The suction fan of a robot vacuum needs a housing that gathers the air and sends it to the vents. Sizes are from the fan's axis and the top of the flat metal plate that closes the housing below.

The impeller is 60 mm across and turns clockwise, seen from above, at 50,000 rpm. It begins 1.8 mm up. Its upper disc ends at 11.7 mm, and a neck round its 32 mm eye, 34.6 mm wide, ends at 13 mm.

An inlet hood is welded on top at 15.1 mm. Its foot is 72 mm wide at 43.8 mm ahead of the axis and narrows to a 20 mm radius round it.

The vents are in the rear wall, 72 to 99 mm right of the axis, and reach from 19 mm below the plate's top to 25 mm above it. The wall's inside is an arc of 172 mm radius, centred 106 mm ahead of the axis. Expect 15 L/s, warm air, and the fire rules for battery appliances. 300,000 a year.

Fire rules and warm air beside a motor call for PC-ABS V0. The housing is open below, so walls and roof come off a plain two-part mould.

The wall is a spiral that grows evenly from 31.5 mm at the tongue to 43 mm over 310°, the way the impeller turns. The tongue clears the impeller by about 1.4 mm. From there a straight duct about 23 mm wide and 13.5 mm high runs to the right and back: 15 L/s through 306 mm² is 49 m/s. The duct stops 10 mm short of the rear wall, so that the jet spreads over all the vents.

The roof is 1.6 mm thick and runs forward as the hood's floor, which gives the weld a flat face. Its hole matches the 32 mm eye and flares upward.

Air tends to leak back over the impeller. A ring under the roof narrows that gap at the rim from 1.8 to 0.6 mm. A plain ring would leave a slit beside the wall at the tongue, 1.2 mm deep and only 0.16 mm wide, too thin for the mould's steel. So the ring runs solid into the wall over the first 25° of the spiral, and the slit begins where it is 1.1 mm wide. Three 5 mm bosses take screws through the plate.

The model, in build123d:

```python
"""Fan volute. The origin lies 106 mm ahead of the fan's axis and 56 mm below the plate's top; +y is forward, +z up."""

import math
from functools import cache
from build123d import *

REAR_R = 174.3
WALL = 2
DRAFT = 0.6
PILOT = 2.3
SMALL_PILOT = 1.7
BOSS_D = 6


def polar(r, angle, centre=(0, 0)):
    return centre[0] + r * math.cos(math.radians(angle)), centre[1] + r * math.sin(math.radians(angle))


HOOD_FACE = -58
FAN_AT = (0, -106)
FAN_Z = 54
VOLUTE_TOP = 69.5
FAN_INLET = 32
SPIRAL = (31.5, 43, -5, -315)  # radius at the tongue and at the outlet, and their angles
VOLUTE_SCREWS = [polar(40.6, 165, FAN_AT), polar(38, 240, FAN_AT), polar(52.4, 17, FAN_AT)]
INLET_X = 36


def disc(d, *centres):
    return Sketch([Face(Wire.make_circle(d / 2, Plane((*c, 0)))) for c in centres or [(0, 0)]])


def outline(*steps):
    """A closed outline: a point is reached by a line, a pair of points by an arc through the first."""
    edges, here = [], steps[0]
    for step in (*steps[1:], steps[0]):
        curved = isinstance(step[0], tuple)
        there = step[1] if curved else step
        if math.dist(here, there) > 1e-6:
            edges.append(Edge.make_three_point_arc(here, *step) if curved else Edge.make_line(here, there))
        here = there
    return Face(Wire(edges))


def faces_of(sketch):
    return [f for s in sketch for f in faces_of(s)] if isinstance(sketch, (list, tuple)) else list(sketch.faces())


def prism(sketch, z0, z1, draft=0.0, on=Plane.XY):
    """The sketch drawn from z0 to z1 over the plane, narrowing on its way by the draft."""
    solids = []
    for face in faces_of(sketch):
        solid = Solid.extrude(Pos(Z=z0) * face, (0, 0, z1 - z0))
        if draft:
            walls = [f for f in solid.faces() if abs(f.normal_at().Z) < 0.5]
            solid = solid.draft(walls, Plane((0, 0, z0), z_dir=(0, 0, z1 - z0)), draft)
        solids.append(on.location * solid)
    return solids[0] if len(solids) == 1 else solids


def lathe(profile, centre=(0, 0), a0=0, a1=360):
    """A profile of radius and height, revolved about an upright axis."""
    return Pos(*centre) * Rot(Z=a0) * Solid.revolve(Plane.XZ.location * outline(*profile), a1 - a0, Axis.Z)


def pad(sketch, z0, z1, draft=0.0, on=Plane.XY):
    add(prism(sketch, z0, z1, draft, on))


def pocket(sketch, z0, z1, draft=0.0, on=Plane.XY):
    add(prism(sketch, z0, z1, draft, on), mode=Mode.SUBTRACT)


def bosses(places, z0, z1, d=BOSS_D, pilot=PILOT, depth=10):
    """Screw bosses from z0 to z1, with a pilot hole and its lead-in at the z1 end."""
    way = math.copysign(1, z1 - z0)
    pad(disc(d, *places), z0, z1, DRAFT)
    hole = [(0, z1), (pilot / 2 + 0.3, z1), (pilot / 2, z1 - way * 0.5), (pilot / 2, z1 - way * depth), (0, z1 - way * depth)]
    add([lathe(hole, p) for p in places], mode=Mode.SUBTRACT)


REAR_INNER_R = REAR_R - 2.3
VOLUTE_FLOOR = FAN_Z + WALL
HOOD_Z = VOLUTE_TOP + 1.6


def volute_plan(grow):
    """An Archimedean spiral from the tongue, and the exhaust duct, which ends short of the vents so that the air spreads over them all."""
    r0, r1, a0, a1 = SPIRAL
    spiral = [polar(r0 + grow + (r1 - r0) * k / 12, a0 - 4 * grow + (a1 - a0 + 4 * grow) * k / 12, FAN_AT) for k in range(13)]
    outer, inner = polar(100, -45, spiral[-1]), polar(90, -47, polar(grow, -137, polar(r0, a0, FAN_AT)))
    tongue = spiral[0]
    plan = outline(tongue, *((spiral[k], spiral[k + 1]) for k in range(1, 12, 2)), outer, inner)
    return plan & disc(2 * (REAR_INNER_R - 10 + (0 if grow else 3)))


def ring_root():
    """Joins the roof's ring to the wall from the tongue on, until the slit between them has room for the mould's steel."""
    r, a = SPIRAL[0] + 1, SPIRAL[2]
    return outline(FAN_AT, polar(r, a - 25, FAN_AT), (polar(r, a - 14, FAN_AT), polar(r, a - 3, FAN_AT)), polar(r - 1.5, a + 4, FAN_AT))


HOOD_BACK = HOOD_FACE - 4.2


def inlet_plan(inset, y=HOOD_BACK):
    return outline((INLET_X - inset, y), (-INLET_X + inset, y), polar(20 - inset, 192, FAN_AT), (polar(20 - inset, 270, FAN_AT), polar(20 - inset, 348, FAN_AT)))


@cache
def make_volute():
    with BuildPart() as volute:
        pad(volute_plan(1.8), VOLUTE_TOP, VOLUTE_FLOOR, DRAFT)
        bosses(VOLUTE_SCREWS, VOLUTE_TOP, VOLUTE_FLOOR, 5, SMALL_PILOT, 6)
        pocket(volute_plan(0), VOLUTE_FLOOR, VOLUTE_TOP, DRAFT)
        pad(volute_plan(1.8) + inlet_plan(0) + disc(5, *VOLUTE_SCREWS), VOLUTE_TOP, HOOD_Z)
        add(lathe([(0, VOLUTE_TOP), (FAN_INLET / 2, VOLUTE_TOP), (FAN_INLET / 2, VOLUTE_TOP + 0.6), (FAN_INLET / 2 + 1, HOOD_Z), (0, HOOD_Z)], FAN_AT), mode=Mode.SUBTRACT)
        pad(disc(2 * SPIRAL[0] - 0.6, FAN_AT) + ring_root() - disc(2 * SPIRAL[0] - 3.2, FAN_AT), VOLUTE_TOP, VOLUTE_TOP - 1.2)
    return volute.part


result = make_volute()
```
